- Shaft of a 6,000 rpm servo motor; it is also the output.
- Datum: motor's mounting face z = 0, z rearward, mm.
- Coupling: plain end 19 k6, z -40 to 0, M6 centre thread.
- Front bearing: bore 20, z 8 to 22, pressed on from the front.
- Rotor core: z 29.5 to 85.5, bonded, key 6 x 6 x 56. A 2.5 thick balancing ring, bore 22, is pressed on at each end.
- Brake hub: bore 17, z 98 to 133, key 5 x 5 x 32.
- Rear bearing: bore 17, z 133 to 145, then a DIN 471 circlip.
- Resolver rotor: bore 12, z 148 to 171, then an M10 x 1 nut 11.4 long.
- Loads: 450 N sideways at z = -20, bearing centres at 15 and 139; 10.5 N m peak.
- Up to 115 °C.
- Quantity: 20,000 a year.

All the seats must run true to each other, so I turn the shaft from C45 bar, mill the keyways and grind the seats between centres.

A 26 mm collar from z = 22 to 27 stops the front bearing on one side and the rotor on the other. The rest slides on from the rear, over seats that step down from 22 to 17, 12 and 10 mm; the steps stop the brake hub and the resolver.

The side load bends the shaft most near the front bearing. In the 19.5 mm grinding relief at its shoulder, 15.1 N m over 729 mm³ gives 21 MPa, which is low for C45 even with the notch. The reliefs are 2 mm wide and 0.25 mm deep, so the parts there sit flat on their shoulders.

The rotor seat is 22.04 mm, a press fit for the balancing rings. A short reduced lead at z = 0 starts the front bearing straight.

The part in CadQuery (millimetres):

```python
"""Shaft."""

import math
import cadquery as cq

STACK_AT = 28
REAR_AT = 87
RESOLVER_HOUSING_AT = 148
REGISTER_L = 2
PITCH = {3: 0.5, 4: 0.7, 5: 0.8, 6: 1}
FRONT_BEARING, FRONT_BEARING_AT = (20, 47, 14, 28.6), 8  # 6204-2RS C3
REAR_BEARING, REAR_BEARING_AT = (17, 40, 12, 24.4), 133  # 6203-2RZ C3
FRONT_BEARING_END = FRONT_BEARING_AT + FRONT_BEARING[2]
REAR_BEARING_END = REAR_BEARING_AT + REAR_BEARING[2]
SEAT_PLAY = 0.02  # H7 bores
SHAFT_CLIP_GROOVE = 16.2
SHAFT_CLIP_SLOT = 1.1
CORE_AT, CORE_END = STACK_AT + REGISTER_L, REAR_AT - REGISTER_L
CORE_MID = (CORE_AT + CORE_END) / 2
ROTOR_L = 56
ROTOR_AT = CORE_MID - ROTOR_L / 2
RING_T = 2.5
BRAKE_HUB_L = 35
BRAKE_HUB_AT = REAR_BEARING_AT - BRAKE_HUB_L
RESOLVER_L = 23
RESOLVER_BORE = 12
RESOLVER_END = RESOLVER_HOUSING_AT + RESOLVER_L
END_D, END_L, END_FIT = 19, 40, 0.01
CENTRE_TAP, CENTRE_DRILL, CENTRE_SINK = 16, 21, 8
COLLAR_D, CORE_SEAT_D = 26, 22
BEARING_FIT, RING_FIT = 0.01, 0.04  # interference
NUT_D = 10
NUT_RELIEF_D = 8.4
SHAFT_END = 184
RELIEF_W, RELIEF_DEEP, SHAFT_CHAMFER = 2, 0.25, 0.5
SEAT_LEAD = (0.35, 1.3)  # leads the front bearing on: deep, long
REAR_CENTRE_D = 4
ROTOR_KEY = (6, 56, 3.5, 2.8)  # DIN 6885: width, length, depth in shaft and hub
BRAKE_KEY = (5, 32, 3, 2.3)  # fills the hub's keyway, to keep the rotor in balance
BRAKE_KEY_AT = (BRAKE_HUB_AT + RELIEF_W + REAR_BEARING_AT) / 2


def revolved(points):
    """A half section through (radius, z), revolved about z."""
    return cq.Workplane("XZ").polyline(points).close().revolve(360, (0, 0), (0, 1))


def tapped(d, tap, drill):
    """A blind tapped hole from z = 0 downward, with its tap drill's point."""
    core = (d - PITCH[d]) / 2
    return revolved([(0, 0), (d / 2, 0), (d / 2, -tap), (core, -tap), (core, -drill), (0, -drill - core * math.tan(math.radians(20)))])


def shaft_steps():
    """The ground diameters: (diameter, from, to), each but the core's with a relief at its shoulder."""
    return [(END_D + END_FIT, -END_L, -RELIEF_W),
            (FRONT_BEARING[0] + BEARING_FIT, 0, FRONT_BEARING_END - RELIEF_W),
            (CORE_SEAT_D + RING_FIT, ROTOR_AT - RING_T, BRAKE_HUB_AT),
            (REAR_BEARING[0] + BEARING_FIT, BRAKE_HUB_AT + RELIEF_W, RESOLVER_HOUSING_AT),
            (RESOLVER_BORE - SEAT_PLAY, RESOLVER_HOUSING_AT + RELIEF_W, RESOLVER_END - RELIEF_W)]


def key_plane(d, depth, at):
    """The floor of a keyway on top of the shaft."""
    return cq.Plane(origin=(0, d / 2 - depth, at), xDir=(0, 0, 1), normal=(0, 1, 0))


end, front, core, rear, resolver = [d / 2 for d, _, _ in shaft_steps()]
c, w, deep = SHAFT_CHAMFER, RELIEF_W, RELIEF_DEEP
collar, clip, thread = ROTOR_AT - RING_T, REAR_BEARING_END, RESOLVER_END - RELIEF_W
cone_l = math.sqrt(3) / 2  # depth of a 60 degree centre for each mm across
shaft = revolved([
    (0, -END_L), (end - 2 * c, -END_L), (end, 2 * c - END_L), (end, -w), (end - deep, -w), (end - deep, 0),
    (front - SEAT_LEAD[0], 0), (front, SEAT_LEAD[1]), (front, FRONT_BEARING_END - w), (front - deep, FRONT_BEARING_END - w), (front - deep, FRONT_BEARING_END),
    (COLLAR_D / 2, FRONT_BEARING_END), (COLLAR_D / 2, collar), (core, collar), (core, BRAKE_HUB_AT - c), (core - c, BRAKE_HUB_AT),
    (rear - deep, BRAKE_HUB_AT), (rear - deep, BRAKE_HUB_AT + w), (rear, BRAKE_HUB_AT + w),
    (rear, clip), (SHAFT_CLIP_GROOVE / 2, clip), (SHAFT_CLIP_GROOVE / 2, clip + SHAFT_CLIP_SLOT), (rear, clip + SHAFT_CLIP_SLOT),
    (rear, RESOLVER_HOUSING_AT - c), (rear - c, RESOLVER_HOUSING_AT),
    (resolver - deep, RESOLVER_HOUSING_AT), (resolver - deep, RESOLVER_HOUSING_AT + w), (resolver, RESOLVER_HOUSING_AT + w),
    (resolver, thread - c), (resolver - c, thread), (NUT_RELIEF_D / 2, thread), (NUT_RELIEF_D / 2, RESOLVER_END), (NUT_D / 2, RESOLVER_END),
    (NUT_D / 2, SHAFT_END - 2 * c), (NUT_D / 2 - 2 * c, SHAFT_END), (REAR_CENTRE_D / 2, SHAFT_END), (0, SHAFT_END - REAR_CENTRE_D * cone_l)])
shaft = shaft.cut(tapped(6, CENTRE_TAP, CENTRE_DRILL).rotate((0, 0, 0), (1, 0, 0), 180).translate((0, 0, -END_L)))
shaft = shaft.cut(revolved([(0, -END_L), (CENTRE_SINK / 2, -END_L), (0, CENTRE_SINK * cone_l - END_L)]))
for (width, length, depth, _), d, at in ((ROTOR_KEY, CORE_SEAT_D, CORE_MID), (BRAKE_KEY, REAR_BEARING[0], BRAKE_KEY_AT)):
    shaft = shaft.cut(cq.Workplane(key_plane(d, depth, at)).slot2D(length, width).extrude(width))

result = shaft
```
